For the backrest of a folding power wheelchair we need the pad that the rider leans on. It is fixed to a flat panel and must come off for washing. Heights are measured up the panel from the backrest's lower edge.

- Panel: from 8 to 392 mm high, 402 mm wide, with six windows 80 mm high and 130 wide. The webs between them are 30 mm wide across the panel and 50 mm wide up its middle.
- An aluminium bar, 10 mm wide, comes through the panel on the middle line. It stands out in front from height 369 upward, by 11 mm at height 391.
- Armrests stand 216 mm to each side of the middle.
- Nearer in, the backrest's two arms stand in front of the panel, 186 mm to each side of the middle. A screw head on each reaches in to 177 mm at height 110, and four small ones on the panel reach in to 175.
- Folded, the backrest lies face down on the seat cushion. The free depth in front of the panel is then 94 mm at height 34, 64 at 170, 38 at 290 and 31 at 388. In the middle, the lap belt's buckle leaves only 73 at height 75.
- The rider's back presses with about 670 N, for hours.
- Support is wanted most at the lower back.
- 300 a year, under a sewn fabric cover.

The folded gap is a wedge, and so is the cushion. It is 76 mm thick at the bottom, 52 at height 170, 30 at 290 and 25 at the top. That stays 6 to 18 mm inside the free depth, and 4 mm off the lap belt's buckle, where the pad is 69 mm thick. It puts the most foam behind the lower back.

It is moulded in foam, in a tool of two halves. A mould gives the changing thickness in one step, where cut sheet would need layers. The sides lean 3° so that the pad comes out, and the long edges are rounded by 12 mm so that the cover lies smooth. The front face changes slope through 300 mm radii, which the rider doesn't feel as ridges.

At the base it is 344 mm wide and 360 long, inside the panel's edge. That is 3 mm clear of the panel's screw heads, 14 mm of the backrest's arms and 44 mm of each armrest. But for a groove at the top, the back is flat for hook-and-loop tape on the panel's webs, so it pulls off for washing.

The groove makes room for the aluminium bar, which stands up to 11 mm into the pad's back. With a flat back and a top 19 mm thick, only 3 mm of foam would be left over the bar at height 388, against the rider's backbone. So the groove is 14 mm wide and runs from height 366 to the top edge, sloping from nothing to 12 mm deep. The top's 25 mm keep about 7 mm of foam over the bar at height 388 and still leave 6 mm in the fold. The cover needs a hemmed slit along the groove, or it would stretch across and hold the pad off the panel.

Those 7 mm are still little over metal, as soft foam can lose half its thickness under the rider. So before the tool is made, a pad cut from block foam to this shape must be leaned on for some hours, to show that the bar can't be felt.

CAD program (FreeCAD, mm):

```python
"""Back cushion, lying on its back: x is the height up the panel, and z the thickness in front of it."""

import math
import FreeCAD as App
import Part
from FreeCAD import Vector

CUSHION_W = 184
BAR_GROOVE, BAR_GROOVE_W = [(361, -2.4), (396, -2.4), (396, 14.4)], 14  # from nothing at x = 366 to 12 deep at the top edge, 391


def outline(points, y):
    """A polygon whose corners are rounded by their third number."""
    corners = []
    for before, here, after in zip([points[-1], *points], points, [*points[1:], points[0]]):
        corner = Vector(here[0], y, here[1])
        back = (Vector(before[0], y, before[1]) - corner).normalize()
        on = (Vector(after[0], y, after[1]) - corner).normalize()
        radius, half = (*here, 0)[2], back.getAngle(on) / 2
        reach = radius / math.tan(half)
        crown = corner + (back + on).normalize() * (radius * (1 / math.sin(half) - 1))
        corners.append((corner + back * reach, crown, corner + on * reach))
    edges = []
    for a, b in zip(corners, [*corners[1:], corners[0]]):
        if (a[0] - a[2]).Length > 1e-6:
            edges.append(Part.Arc(*a).toShape())
        if (a[2] - b[0]).Length > 1e-6:
            edges.append(Part.LineSegment(a[2], b[0]).toShape())
    return Part.Face(Part.Wire(edges))


def cushion(top, half, edge):
    """Foam on z = 0 under a line of (x, thickness, radius), with drafted sides and round edges."""
    lean = math.tan(math.radians(3)) * 90
    profile = outline([(top[0][0] - 3, 0), *top, (top[-1][0] + 3, 0)], -half - 5)
    foam = profile.extrude(Vector(0, 2 * (half + 5), 0))
    section = Part.makePolygon([
        Vector(0, -half, 0),
        Vector(0, half, 0),
        Vector(0, half - lean, 90),
        Vector(0, lean - half, 90),
        Vector(0, -half, 0),
    ])
    foam = foam.common(Part.Face(section).extrude(Vector(600, 0, 0)))
    rims = [e for e in foam.Edges if abs(e.CenterOfMass.y) > half - 6 and e.CenterOfMass.z > 0.1]
    return foam.makeFillet(edge, rims)


def make_back_cushion():
    """Its back is grooved for the aluminium bar that comes through the panel."""
    pad = cushion([(34, 76, 22), (170, 52, 300), (290, 30, 300), (388, 25, 15)], CUSHION_W - 12, 12)
    groove = outline(BAR_GROOVE, -BAR_GROOVE_W / 2).extrude(Vector(0, BAR_GROOVE_W, 0))
    return pad.cut(groove)


result = make_back_cushion()
Part.show(result)
```
